This floor carries an ion source, its magnet and supplies at 320 kV, 710 mm above an earthed deck. Positions are x/y in mm from its centre.

- Six insulating posts with 120 mm heads and M16 threads: x ±800; y −610, 40, 690.
- Sheet walls wrap its edge: 2000 × 1614, corner radius 150. Their M6 screws enter the edge at x ±450 and y ±500.
- Magnet, 1.5 t, must stay aligned: M12 at 160/270, 160/−70, −80/−310, −420/−310.
- Other equipment, 0.35 t, M12: rack −655/160, −655/560; gas box 746/−614, 746/−414; pump 767/484, 767/164; transformer 559/−415, 361/−613.
- Cable tray, M6: −610/−390, −220/110.
- Hoses and fibres come up at 110/−470 through 70 mm.
- Cooling air enters from below, clear of the equipment.
- Nothing sharp may point down; 80 mm tubes screen the lower rim.
- A crane lifts it.
- 12 a year.

Stiffness decides the thickness, because the magnet stands between post rows 1600 mm apart and must stay aligned. Taken as a beam as wide as the deck, a 40 mm plate sags 14 700 × 1600³/(48 × 70 000 × 8.6 × 10⁶) = 2.1 mm. At 25 mm it would be 8.5 mm. Stress is only about 14 MPa.

One 5083 plate is simpler than a welded frame: the equipment screws straight into it and no ribs face the earthed deck. It is milled to outline, with the 150 mm corners the sheet walls bend round, then drilled.

The equipment's M12 threads are 28 mm deep and blind, so no screw end points down. The post screws sit in 17 mm counterbores, which hide their 16 mm heads and leave 23 mm of plate beneath. Three 120 mm holes near one edge let in cooling air, and a 70 mm hole passes the hoses and fibres. The lower rims of these four holes face the earthed deck, and left square they would be sharp edges pointing down, so they are rounded to a 5 mm radius. The air hole nearest the post at −800/−610 stands at −880/−500, where its rounded rim clears the post's head by 11 mm; at y −550 the hole would cut 20 mm into the post's seat. The plate weighs about 340 kg, so each corner has an M12 thread for a lifting ring.

The part in CadQuery (millimetres):

```python
"""Terminal deck. x and y start at its centre, z at the building's floor, 880 below its underside.

Places that own() shifts are given in the machine's frame.
"""

from math import cos, radians, sin
import cadquery as cq


def grid(us, vs):
    return [(u, v) for u in us for v in vs]


def both(half, middle=0):
    return (middle - half, middle + half)


def corners(wide, high, at=(0, 0)):
    return grid(both(wide / 2, at[0]), both(high / 2, at[1]))


def shifted(points, by):
    return [(u + by[0], v + by[1]) for u, v in points]


def at_angle(radius, angle, at=(0, 0)):
    return (at[0] + radius * cos(radians(angle)), at[1] + radius * sin(radians(angle)))


def circle(diameter, count, at=(0, 0), start=None):
    """A bolt circle; it straddles the +x axis unless start is given."""
    return [at_angle(diameter / 2, (180 / count if start is None else start) + k * 360 / count, at) for k in range(count)]


RING_WEB = 3.9
TURBO_PORT = (125, 170)
CLEAR = {3: 3.4, 4: 4.5, 5: 5.5, 6: 6.6, 8: 9, 10: 11, 12: 13.5, 16: 17.5, 20: 22}
EYE, EYE_DEPTH = 12, 22  # thread for an eye bolt ISO 3266 or a swivel hoist ring
TERMINAL_AT, TERMINAL_W, TERMINAL_L, TERMINAL_R = (130, 5090), 2000, 1614, 150
TERMINAL_Z = 880
TERMINAL_T = 40
TERMINAL_FLOOR = TERMINAL_Z + TERMINAL_T
POSTS_AT = grid(both(800, TERMINAL_AT[0]), (4480, 5130, 5780))
TERMINAL_EYES = corners(TERMINAL_W - 2 * TERMINAL_R, TERMINAL_L - 2 * TERMINAL_R)
SHELL_SCREWS = grid(both(450), [TERMINAL_Z + TERMINAL_T / 2])
HATCH_SCREWS = grid(both(500), [TERMINAL_Z + TERMINAL_T / 2])
DECK_VENTS = grid([-880], (-500, -350, -150))  # the first stands clear of a post's head
VENT_D, RIM_R = 120, 5
BEND_R = 350
BEND_Y = 4720
YOKE_FEET, YOKE_FOOT_IN = (300, 640), 60
SOURCE_X = 2 * BEND_R
SOURCE_Y = BEND_Y + BEND_R
SOURCE_BOX = 340
SOURCE_PUMP_Z = -46
GAS_BOX_AT = (961, 4576)
GAS_POSTS_AT = grid(both(100), [85])
RACK_AT = (-825, 5450)
RACK = (560, 600, 800)
RACK_FOOT = 200
SOURCE_TRANSFORMER_AT = (590, GAS_BOX_AT[1])
SOURCE_TRANSFORMER_HOLES = circle(280, 2, start=45)
STANDS = {
    "Analyser stand": (both((YOKE_FEET[1] - YOKE_FEET[0]) / 2),
                       [(BEND_R - YOKE_FOOT_IN, BEND_Y + sum(YOKE_FEET) / 2, -90), (BEND_R - sum(YOKE_FEET) / 2, BEND_Y + YOKE_FOOT_IN, 180)]),
}
PUMP_INLET = -93
SOURCE_PUMP_AT = (SOURCE_X + SOURCE_PUMP_Z, SOURCE_Y + SOURCE_BOX / 2 + RING_WEB + TURBO_PORT[1])  # the pump is placed by its inlet
ANCHORS = {"Dry pump": grid([150], both(160))}
PUMP_ANCHORS = shifted(ANCHORS["Dry pump"], (-PUMP_INLET, 0))
REAR_TRAY_X = 240
TERMINAL_TRAY_X = (-480, -90)
DECK_WAY = (REAR_TRAY_X, 4620)
DECK_WAY_D = 70
TERMINAL_TRAY_SCREWS = [(TERMINAL_TRAY_X[0], 4700), (TERMINAL_TRAY_X[1], 5200)]


def own(points):
    return shifted(points, (-TERMINAL_AT[0], -TERMINAL_AT[1]))


def stand_holes(name):
    line, places = STANDS[name]
    return [at_angle(u, turn, (x, y)) for x, y, turn in places for u in line]


FOOT_HOLES = (
    stand_holes("Analyser stand")
    + grid([RACK_AT[0] + RACK[1] / 2], both(RACK_FOOT, RACK_AT[1]))
    + [(GAS_BOX_AT[0] - y, GAS_BOX_AT[1] + x) for x, y in GAS_POSTS_AT]
    + shifted(PUMP_ANCHORS, SOURCE_PUMP_AT)
    + shifted(SOURCE_TRANSFORMER_HOLES, SOURCE_TRANSFORMER_AT)
)

deck = (
    cq.Workplane("XY", origin=(0, 0, TERMINAL_Z))
    .rect(TERMINAL_W, TERMINAL_L)
    .extrude(TERMINAL_T)
    .edges("|Z")
    .fillet(TERMINAL_R)
)

deck = (
    deck.faces(">Z").workplane(origin=(0, 0, 0)).tag("floor")
    .pushPoints(own(POSTS_AT)).cboreHole(CLEAR[16], 26, 17)
    .workplaneFromTagged("floor").pushPoints(own(FOOT_HOLES)).hole(12, 28)
    .workplaneFromTagged("floor").pushPoints(DECK_VENTS).hole(VENT_D)
    .workplaneFromTagged("floor").pushPoints(own(TERMINAL_TRAY_SCREWS)).hole(6, 16)
    .workplaneFromTagged("floor").pushPoints(own([DECK_WAY])).hole(DECK_WAY_D)  # for the water hoses and the fibres
    .workplaneFromTagged("floor").pushPoints(TERMINAL_EYES).hole(EYE, EYE_DEPTH)
)

for side, screws in (("<Y", SHELL_SCREWS), (">Y", SHELL_SCREWS), ("<X", HATCH_SCREWS), (">X", HATCH_SCREWS)):
    deck = deck.faces(side).workplane(origin=(0, 0, 0)).pushPoints(screws).hole(6, 20)

# The lower rims of the vents and of the hoses' way face the earthed deck, so they are rounded; the posts' heads cover the other holes
rims = [edge for edge in deck.faces("<Z").edges("%CIRCLE").vals() if round(edge.radius(), 3) in (VENT_D / 2, DECK_WAY_D / 2)]
deck = deck.newObject(rims).fillet(RIM_R)

result = deck
```
